For a classroom robot gripper, 200 a year, a free-turning finger is needed that follows a servo-driven one through gear teeth. It turns on a fixed steel sleeve, 3 mm across and 3 mm high from the gripper's frame, capped by a screw head 3.8 mm across and 1.3 mm high that must not stand above the finger. From that sleeve's axis the driven finger's pivot is 13.3 mm inward, with teeth of module 0.55, 24 to the circle, over a face 5 mm high, one of them pointing straight at the sleeve when the jaws are shut; its jaw meets this one midway, 35 mm forward at the tip and with a notch for a pencil at 19 mm. The finger swings 60° open from shut, and its teeth take up to 27 N.

The finger must turn freely yet stay on its sleeve. It is printed flat in PLA in fine layers, 5 mm thick to match the driven teeth.

The bore is drilled to 3.1 mm, since a printed hole is too uncertain for a running fit. The hub round it is 2.8 mm thick on a 3 mm sleeve. So the screw can be tightened on the sleeve while the finger keeps 0.2 mm of end float. A well 7.2 mm across and 2.2 mm deep sinks the screw head below the face and stays inside the gear's root circle, so the teeth keep their full height.

Thirteen teeth cover the swing. They are set half a pitch off the driven ones, so that a gap meets a tooth when the jaws are shut. The jaw has six serrations and a notch 3.3 mm deep. The short bore is the trade-off: the tip may droop about 0.8 mm, to be tested.

The model, in CadQuery:

```python
"""Idler finger."""

from math import acos, cos, degrees, pi, radians, sin, tan
import cadquery as cq

LEAD_IN = 0.4  # the bore's lead-in is half of this
PIVOT_BORE_D = 3.1
FINGER_SLEEVE = 3
MODULE, TEETH, PRESSURE_ANGLE, TOOTH_THINNING = 0.55, 24, 20, 0.05  # teeth to the full circle
GEAR_PLAY = 0.1  # on the centre distance; the mesh is set by shifting the driving servo within the play of its screws
PIVOT_SPAN = MODULE * TEETH + GEAR_PLAY
FINGER_THICK, FINGER_LENGTH, POINT_R = 5, 35, 0.5
JAW_FACE = (GEAR_PLAY - PIVOT_SPAN) / 2
SERRATIONS, SERRATION_PITCH, SERRATION_SLOPE, SERRATION_DEPTH = 6, 2, 1.4, 0.6
NOTCH_BOTTOM, NOTCH_SPUR, SPUR_FOOT = (-3.3, 19), (-5, 14.8), (-3.3, 12.8)
IDLER_BACK = ((5, 30.5), (8.3, 21), (7, -1.2), (5, -1.2))
IDLER_THROAT = (-4.7, 3.4)
IDLER_SECTOR = (67.5, 13)
FINGER_WELL_D = 7.2
IDLER_FLOAT = 0.2  # end float of the idler finger on its sleeve
FINGER_HUB = FINGER_SLEEVE - IDLER_FLOAT  # under the idler's well


def polar(radius, angle):
    return radius * cos(radians(angle)), radius * sin(radians(angle))


def pivot_bore(length):
    """What is cut away for a pivot above z = 0: a plain bore with its lead-in."""
    bore, mouth = PIVOT_BORE_D / 2, LEAD_IN / 2
    return (
        cq.Workplane("XZ")
        .polyline([(0, 0), (bore, 0), (bore, length - mouth), (bore + mouth, length), (0, length)])
        .close()
        .revolve(360, (0, 0, 0), (0, 1, 0))
    )


def tooth():
    """One involute tooth along +x, with radial flanks inside the base circle."""
    pitch_r, pressure = MODULE * TEETH / 2, radians(PRESSURE_ANGLE)
    radii = (pitch_r * cos(pressure), pitch_r, pitch_r + MODULE)

    def half_angle(radius):
        roll = acos(radii[0] / radius)
        return degrees((pi * MODULE / 2 - TOOTH_THINNING) / (2 * pitch_r) + tan(pressure) - pressure - tan(roll) + roll)

    left, right = ([polar(radius, way * half_angle(radius)) for radius in radii] for way in (1, -1))
    return (
        cq.Workplane("XY")
        .polyline([left[0], (0, 0), right[0]])
        .threePointArc(right[1], right[2])
        .lineTo(*left[2])
        .threePointArc(left[1], left[0])
        .close()
        .extrude(FINGER_THICK)
    )


def finger(side, back, throat, sector):
    """A flat serrated jaw on a gear sector; side is the sign of x that is outward."""
    def at(point):
        return side * point[0], point[1]

    def corner(point):
        return cq.selectors.NearestToPointSelector((*at(point), FINGER_THICK / 2))

    crown, straight, heel, root = back
    saw = [(JAW_FACE + SERRATION_DEPTH * (k % 2), FINGER_LENGTH - SERRATION_PITCH * (k // 2) - SERRATION_SLOPE * (k % 2)) for k in range(2 * SERRATIONS + 1)]
    first, count = sector
    body = (
        cq.Workplane("XY")
        .polyline([at(point) for point in saw])
        .threePointArc(at(NOTCH_BOTTOM), at(NOTCH_SPUR))
        .polyline([at(point) for point in (SPUR_FOOT, throat, root, heel, straight)], includeCurrent=True)
        .threePointArc(at(crown), at(saw[0]))
        .close()
        .extrude(FINGER_THICK)
        .edges("|Z")
        .edges(corner(heel) + corner(saw[0]))
        .fillet(POINT_R)
    )
    body = body.union(cq.Workplane("XY").circle(MODULE * (TEETH - 2.5) / 2).extrude(FINGER_THICK))  # root circle
    for k in range(count):
        body = body.union(tooth().rotate((0, 0, 0), (0, 0, 1), 90 + side * (first + k * 360 / TEETH)))
    return body


well = cq.Workplane("XY", origin=(0, 0, FINGER_HUB)).circle(FINGER_WELL_D / 2).extrude(FINGER_THICK - FINGER_HUB)
# it is put over the sleeve, so its lead-in faces the frame
bore = pivot_bore(FINGER_HUB).rotate((0, 0, 0), (1, 0, 0), 180).translate((0, 0, FINGER_HUB))

result = finger(-1, IDLER_BACK, IDLER_THROAT, IDLER_SECTOR).cut(well).cut(bore)
```
